A small rover's tray has a straight side wall at the middle of each long side. One of the two also holds the charging socket. The tray is used indoors and its floor is 2 mm rigid PVC.

Datum: floor's underside and the wall's mid-length.
- The floor has a rebate 2.1 wide whose bottom is 1 mm above the datum. The lid's underside is at 30.
- The outer face runs 44 mm each way, then meets 2 mm walls that turn outward by 49.9°. The joints must close.
- Socket: 8 mm threaded neck 8 long, 10 mm flange outside, nut 4 thick and 13 across flats inside. It sits at mid-length.
- Two 1.4 mm battery leads run along the floor below the socket.
- One design should serve both sides.
- 200 a year.

The wall is a straight strip with angled ends, so I saw it from 2 mm rigid PVC. That is the floor's material, and solvent cement joins the two. It is 29 high: from the rebate's bottom at 1 mm to the lid at 30.

Each end is mitred at half the turn, just under 25°. The neighbours turn outward, so the inner face is the longer one, 89.9 against 88 outside.

The 8.2 hole for the socket is drilled in a jig at mid-length, 2 above the wall's middle. That puts the socket's axis 17.5 above the floor's underside. The nut's corners then stay about 8 mm above the floor's top, and the leads pass below. Wall and nut take 6 of the neck's 8 mm.

Because both ends are mitred alike, the same strip turned round fits the other side. There the hole stays open, which a dry room allows.

CAD program (build123d, mm):

```python
"""Waist wall. Its origin is one end of the outer face at mid-height, 15.5 above the floor's underside; +y points into the tray."""

import math
from build123d import *

SHEET = 2
WALL_H = 29
END = (123, 30)  # corners of one quarter of the outline, from the nose round to the waist
LOBE_END = (102, 75)
LOBE_START = (60, 75)
WAIST = (44, 56)
SIDE_HOLE, SIDE_HOLE_UP = 8.2, 2  # for the M8 neck of a 5.5 x 2.1 DC socket; above the wall's middle
HALF = [END, LOBE_END, LOBE_START, WAIST, *[(-x, y) for x, y in (WAIST, LOBE_START, LOBE_END, END)]]
OUTLINE = HALF + [(-x, -y) for x, y in HALF]
WALL_STARTS = {"End wall": -1, "Corner wall": 0, "Lobe wall": 1, "Step wall": 2, "Waist wall": 3}  # corner of OUTLINE


def heading(k):
    """Direction of the outline from its corner k to the next, in degrees."""
    (x0, y0), (x1, y1) = OUTLINE[k], OUTLINE[k + 1]
    return math.degrees(math.atan2(y1 - y0, x1 - x0))


def wall_sizes(name):
    """A wall's outside length and its two mitres, each half the outline's turn at that end."""
    k = WALL_STARTS[name]
    start, end = [((heading(j) - heading(j - 1) + 180) % 360 - 180) / 2 for j in (k, k + 1)]
    return math.dist(OUTLINE[k], OUTLINE[k + 1]), start, end


def wall(name):
    """A mitred strip along x, its outer face on y = 0."""
    length, start, end = wall_sizes(name)
    with BuildPart() as strip:
        with BuildSketch():
            Polygon((0, 0), (length, 0), (length - SHEET * math.tan(math.radians(end)), SHEET), (SHEET * math.tan(math.radians(start)), SHEET), align=None)
        extrude(amount=WALL_H / 2, both=True)
    return strip.part


with BuildPart() as strip:
    add(wall("Waist wall"))
    with Locations(Location((WAIST[0], 0, SIDE_HOLE_UP), (90, 0, 0))):
        Hole(SIDE_HOLE / 2)

result = strip.part
```
